- An inflated gripping ring hangs on the end of an inflated forearm by a thin flat joint, which would fold under load. This part ties the two together, once above and once below.
- Datum: the ring's axis, in the plane of the flat joint.
- The joint ends 37 mm from the datum.
- Ring: round, PVC-coated, 70.8 mm outside, straight for 84 mm along its axis.
- Forearm: its PVC-coated face is 22 mm above the plane at 54 mm from the datum, and falls toward the ring at about 46°.
- The payload pulls down at the datum with 5 N.
- Both bodies are soft and touch people.
- Four a year.

The payload tips the ring with 5 N x 37 mm = 185 N mm about the joint. A tie 22 mm above the plane holds that with about 8 N. It only ever pulls, so a tape will do, and a tape stays soft.

I cut it with a knife from PVC-coated polyester, 0.5 mm thick and 24 mm wide. The load is then 0.35 N per mm of width. The coating welds to both bodies without adhesive.

The free span between the faces is 26 mm. Each end has a lap about 10 mm long, bent to lie along its own surface: 46° up the forearm's slope and 43° up the ring. The span pulls level, so it leaves the faces at these angles: about 6 N of the 8 N pulls each lap off its face, and the weld is peeled from the bend as well as sheared. A sound weld of such tape bears at least 1 N per mm of width in peel, nearly three times the 0.35 N here, so the laps hold. The bends have an inside radius of 2 mm.

CAD program (FreeCAD, mm):

```python
"""Gripper stay, drawn as the upper one.

The origin is the sharp corner of its underside at the forearm, 22 mm above the flat joint's plane and 54 mm from the ring's axis; x points to the ring, z up.
"""

import math
import FreeCAD as App
import Part
from FreeCAD import Vector

FORE_L = 362  # elbow to the end of the forearm's seam
FILM = 0.4
LINK_R = 47
LIP_L = 6
FLAT_W, ELBOW_W, SHUT = 60, 66, 0.8  # half widths at a flat-welded end and at the elbow; half height just before a weld
THROAT_H = 2
NECK_L = 8
ELBOW_ROWS = [(NECK_L, ELBOW_W, THROAT_H + 0.4), (14, 65, 13), (22, 63, 23), (31, 60, 32), (42, 56, 39), (60, 51, 45), (95, LINK_R, LINK_R)]
TIP_ROWS = [(270, LINK_R, LINK_R), (305, 49, 44), (327, 53, 36), (343, 57, 23), (FORE_L - LIP_L, FLAT_W, SHUT)]
FORE_ROWS = ELBOW_ROWS + TIP_ROWS
BAND_T = 0.5
GRIPPER_X = 399
GRIPPER_R = 35
STAY_W, STAY_LAP, STAY_BEND = 24, 10, 2  # a tape on each side ties the ring to the forearm; the payload pulls it with 8 N
STAY_Z, STAY_X, STAY_ANGLE = 22, 341, 47  # its height, and where it lies on the forearm and on the ring


def polar(r, angle, across=0):
    a = math.radians(angle)
    return r * math.cos(a) - across * math.sin(a), r * math.sin(a) + across * math.cos(a)


def row_at(rows, x):
    """Half width and half height at x, on curves through the rows that never overshoot them."""
    k = min(max(sum(r[0] <= x for r in rows) - 1, 0), len(rows) - 2)
    step = rows[k + 1][0] - rows[k][0]
    t, sizes = (x - rows[k][0]) / step, []
    for i in (1, 2):
        rates = [(b[i] - a[i]) / (b[0] - a[0]) for a, b in zip(rows, rows[1:])]
        slopes = [rates[0], *(2 * p * q / (p + q) if p * q > 0 else 0 for p, q in zip(rates, rates[1:])), rates[-1]]
        sizes.append((1 + 2 * t) * (1 - t) ** 2 * rows[k][i] + t * (1 - t) ** 2 * step * slopes[k] + t * t * (3 - 2 * t) * rows[k + 1][i] + t * t * (t - 1) * step * slopes[k + 1])
    return sizes


def slope_at(rows, x):
    a, b = max(x - 0.5, rows[0][0]), min(x + 0.5, rows[-1][0])
    return (row_at(rows, b)[1] - row_at(rows, a)[1]) / (b - a)


STAY_RISES = (math.degrees(math.atan(-slope_at(FORE_ROWS, STAY_X))), 90 - STAY_ANGLE)
STAY_FROM = STAY_X + (row_at(FORE_ROWS, STAY_X)[1] + FILM / polar(1, STAY_RISES[0])[0] - STAY_Z) / -slope_at(FORE_ROWS, STAY_X)
STAY_SPAN = GRIPPER_X - (GRIPPER_R + FILM - polar(STAY_Z, STAY_ANGLE)[1]) / polar(1, STAY_ANGLE)[0] - STAY_FROM


def stay_points(t):
    """Ends and bends of the tape's line at t above its underside, from the forearm to the ring."""
    fore, ring = STAY_RISES
    outer = STAY_BEND + BAND_T
    r = outer - t
    fore_x = outer * math.tan(math.radians(fore / 2))
    ring_x = STAY_SPAN - outer * math.tan(math.radians(ring / 2))
    places = [(0, 0, polar(STAY_LAP, 180 - fore, -t))]
    places += [(fore_x, outer, polar(r, 270 - a)) for a in (fore, fore / 2, 0)]
    places += [(ring_x, outer, polar(r, 270 + a)) for a in (0, ring / 2, ring)]
    places += [(STAY_SPAN, 0, polar(STAY_LAP, ring, t))]
    return [Vector(x + p[0], -STAY_W / 2, z + p[1]) for x, z, p in places]


def bent_line(p):
    return [
        Part.LineSegment(p[0], p[1]).toShape(),
        Part.Arc(p[1], p[2], p[3]).toShape(),
        Part.LineSegment(p[3], p[4]).toShape(),
        Part.Arc(p[4], p[5], p[6]).toShape(),
        Part.LineSegment(p[6], p[7]).toShape(),
    ]


under = stay_points(0)
over = stay_points(BAND_T)[::-1]
edges = bent_line(under) + [Part.LineSegment(under[-1], over[0]).toShape()]
edges += bent_line(over) + [Part.LineSegment(over[-1], under[0]).toShape()]
stay = Part.Face(Part.Wire(edges)).extrude(Vector(0, STAY_W, 0))

result = stay
Part.show(result)
```
